This stub axle carries one driven wheel of a delivery rover. Positions run outboard along the axis, from the inner bearing's inboard face.

- Two 6204 bearings (20 mm bore) at 0 to 14 and 40 to 54, with a spacer between.
- Lip seal for a 25 mm shaft at 56 to 63.
- Wheel hub: inner face at 77, bore 16 mm, right through its 13 mm, four M5 screws on a 38 mm circle.
- Belt pulley: bore 20 mm, from 0 to −51.5, for a 6 × 6 key; belt centre at −35. An M8 screw and washer clamp pulley and bearings together.

The axle enters from the wheel side. The belt pulls up to 2.2 kN and brings 61 N m. The wheel, centred at 78, carries 600 N, with 480 N sideways at the ground, 165 mm below the axis. Wet outdoor use. We need 50 a year.

Two bending moments govern. The belt gives 2.2 kN × 42 mm = 92 N m at the inner bearing's middle, or 117 MPa on 20 mm. The wheel gives 600 N × 31 mm plus 480 N × 165 mm = 98 N m at the outer one, or 125 MPa. C45 yields at about 300 MPa, so neither would bend it for good. But the axle turns, and each turn reverses the bending. A smooth C45 bar lasts at about 290 MPa; size and surface leave 0.8 of that, and the pressed-on bearing beside a sharp shoulder at most half: 290 × 0.8 / 2 = 116 MPa. A C45 axle with a sharp corner would thus be at least 7% too weak to last at the wheel's full load, and might crack. So the shoulder's inner corner has a 0.6 mm radius, which the bearing's 1 mm corner clears, and the steel is 42CrMo4, bought as bar tempered to 900 to 1000 MPa. Together they last at about 450 × 0.8 / 2.3 = 157 MPa, a quarter more than the wheel's 125 MPa.

It is turned in one piece with a 50 mm flange, 10 mm thick, tapped for the hub's four screws. A 16 mm spigot centres the hub. The 25 mm seal track ends in the shoulder that the outer bearing sits against.

The bearing seats are 20 k6. Inboard of them the shaft drops to 19.96 mm, so it slips through the bearings and into the pulley. It ends at −51, half a millimetre short of the pulley's face, so the washer clamps the pulley and not the axle. A 40 mm keyway is milled there, and the end is tapped M8. Zinc keeps off rust, and a steel of no more than 1000 MPa needs no baking against hydrogen cracks after it. The bearing seats and the seal track are ground to size after plating, as 8 µm of zinc would add 16 µm to a k6 seat and would wear off under the seal's lip. The track is then bare steel, so it must be kept greased from the lip to the flange, or it rusts and wears the lip. For the outer bearing's seat the grinding wheel's edge is dressed to 0.6 mm, so that it leaves the shoulder's radius whole.

The part in CadQuery (millimetres):

```python
"""Axle, of 42CrMo4 tempered to 900 to 1000 MPa. z points outboard from its inner end, so z = 0 here is -51 in the brief.
Names that end in _Y are distances from the rover's middle plane; the inner bearing's inboard face lies at WALL_Y."""

from math import radians, tan
import cadquery as cq

PITCH = {3: 0.5, 4: 0.7, 5: 0.8, 6: 1, 8: 1.25}
LEAD = 0.5  # the usual lead-in chamfer
WALL_T = 5
DISC_Y = 294
HUB_PCD = 38
HUB_T = 10
SPIGOT_D = 16
HULL_Y = 212
WALL_Y = HULL_Y - WALL_T
AXLE_D = 20
BEARING_W = 14
BEARING_GAP = 26
SHOULDER_R = 0.6  # in the corner behind the outer bearing, whose own corner is 1
SEAL_SHAFT = 25
AXLE_FLANGE_D = 50
AXLE_FLANGE_T = 10
SEAT_L = 2 * BEARING_W + BEARING_GAP
HUB_Y = DISC_Y - HUB_T
BELT_W = 30
BELT_Y = 172
PULLEY_W = BELT_W + 3
PULLEY_Y = BELT_Y - PULLEY_W / 2
KEY = 6
KEY_L = 40
KEY_DEEP = 3.5


def tapped(d, depth):
    """A blind thread up from the origin, with its tap drill three pitches deeper."""
    core, floor = (d - PITCH[d]) / 2, depth + 3 * PITCH[d]
    return (
        cq.Workplane("XZ")
        .polyline([(0, 0), (d / 2, 0), (d / 2, depth), (core, depth), (core, floor), (0, floor + core * tan(radians(20)))])
        .close()
        .revolve(360, (0, 0), (0, 1))
    )


AXLE_END = PULLEY_Y + 0.5  # short of the pulley's face, so that the end washer clamps
AXLE_SEAT, AXLE_SHOULDER, AXLE_FACE, AXLE_L = (y - AXLE_END for y in (WALL_Y, WALL_Y + SEAT_L, HUB_Y, DISC_Y + 6))
AXLE_BACK, AXLE_TAP, KEY_AT_Z = AXLE_FACE - AXLE_FLANGE_T, 20, 3 + KEY_L / 2
SLIP_R, K6_R, SPIGOT_R = AXLE_D / 2 - 0.02, AXLE_D / 2 + 0.005, SPIGOT_D / 2 - 0.02

axle = (
    cq.Workplane("XZ")
    .moveTo(0, 0)
    # from the inner end to the flange
    .lineTo(SLIP_R - LEAD, 0)
    .lineTo(SLIP_R, LEAD)
    .lineTo(SLIP_R, AXLE_SEAT - 1)
    .lineTo(K6_R, AXLE_SEAT - 0.5)
    .lineTo(K6_R, AXLE_SHOULDER - SHOULDER_R)
    .tangentArcPoint((SHOULDER_R, SHOULDER_R), relative=True)
    .lineTo(SEAL_SHAFT / 2 - 0.5, AXLE_SHOULDER)
    .lineTo(SEAL_SHAFT / 2, AXLE_SHOULDER + 1.5)
    .lineTo(SEAL_SHAFT / 2, AXLE_BACK - 1)
    .lineTo(SEAL_SHAFT / 2 + 1, AXLE_BACK)
    .lineTo(AXLE_FLANGE_D / 2 - LEAD, AXLE_BACK)
    .lineTo(AXLE_FLANGE_D / 2, AXLE_BACK + LEAD)
    # the flange's rim and the spigot
    .lineTo(AXLE_FLANGE_D / 2, AXLE_FACE - LEAD)
    .lineTo(AXLE_FLANGE_D / 2 - LEAD, AXLE_FACE)
    .lineTo(SPIGOT_R, AXLE_FACE)
    .lineTo(SPIGOT_R, AXLE_L - 1)
    .lineTo(SPIGOT_R - 1, AXLE_L)
    .lineTo(0, AXLE_L)
    .close()
    .revolve(360, (0, 0), (0, 1))
)

key_seat = (
    cq.Workplane("YZ", origin=(AXLE_D / 2 - KEY_DEEP, 0, KEY_AT_Z))
    .slot2D(KEY_L, KEY, 90)
    .extrude(KEY_DEEP + 1)
)

holes = (
    cq.Workplane("XY", origin=(0, 0, AXLE_BACK))
    .polarArray(HUB_PCD / 2, 45, 360, 4)
    .circle(5 / 2)
    .extrude(AXLE_FLANGE_T)
)

result = axle.cut(tapped(8, AXLE_TAP)).cut(key_seat).cut(holes)
```
